The 40 mm bore in the top of a force sensor must be closed against drips. The cover lies in a recess 3 mm below the sensor's mounting face, on which another piece is bolted flat, so nothing may stand above that face. The recess is a 50 mm circle with three channels, 18 mm wide, that run outward at 105°, 225° and 345° to a 35 mm radius. In its floor sits an O-ring, 43 mm inside with a 1.5 mm cord, in a groove 1.15 mm deep. Each channel has two M2.5 threads, 10 mm apart, either side of its centre line at 30 mm from the axis; the screw heads are 1.4 mm high. The cover carries no load but the squeeze of the ring. Five a year are required.

Height decides this piece. Of the 3 mm recess the screw heads take 1.4, so I laser it from 1.21 mm sheet of 5052-H32: 2.61 mm in all, 0.39 below the mounting face.

The shape follows the recess with 0.5 mm of play. A 49 mm disc covers the O-ring's groove, which reaches out to 47 mm, and three ears 17 mm wide run out along the channels to 34 mm. Placing the screws in the ears keeps them outside the seal, so their holes need no sealing of their own.

Two screws to an ear, six in all, press the thin sheet down on the ring. The cord stands 1.5 − 1.15 = 0.35 mm proud and at the ears is squeezed by nearly that much, 23%. Between the ears the sheet spans 47 mm from screw to screw, and I estimate that a ring of 70 Shore A bows it up there by 0.15 mm. That leaves 0.35 − 0.15 = 0.2 mm of squeeze, 13%, which is enough against drips. The screw holes are 2.9 mm, with 2 mm of metal left to the ear's side. The cover is made flat, so there is nothing to bend.

CAD program (OpenSCAD, mm):

```openscad
// Upper cover.

$fn = 180;

bolt_r = 30;
gap_angles = [105, 225, 345];
cover_t = 1.21;
cover_d = 49;
ear_w = 17;
ear_reach = 34;
ear_corner_r = 2;
small_clear = 2.9;
ear_screw_pitch = 10;

eps = 0.01;

module ear() {
    translate([ear_reach / 2, 0])
        offset(r = ear_corner_r)
            square([ear_reach - 2 * ear_corner_r, ear_w - 2 * ear_corner_r], center = true);
}

module ear_screws() {
    for (a = gap_angles, side = [-1, 1])
        rotate([0, 0, a])
            translate([bolt_r, side * ear_screw_pitch / 2, -eps])
                cylinder(d = small_clear, h = cover_t + 2 * eps);
}

module cover() {
    difference() {
        linear_extrude(height = cover_t)
            union() {
                circle(d = cover_d);
                for (a = gap_angles)
                    rotate(a) ear();
            }
        ear_screws();
    }
}

cover();
```
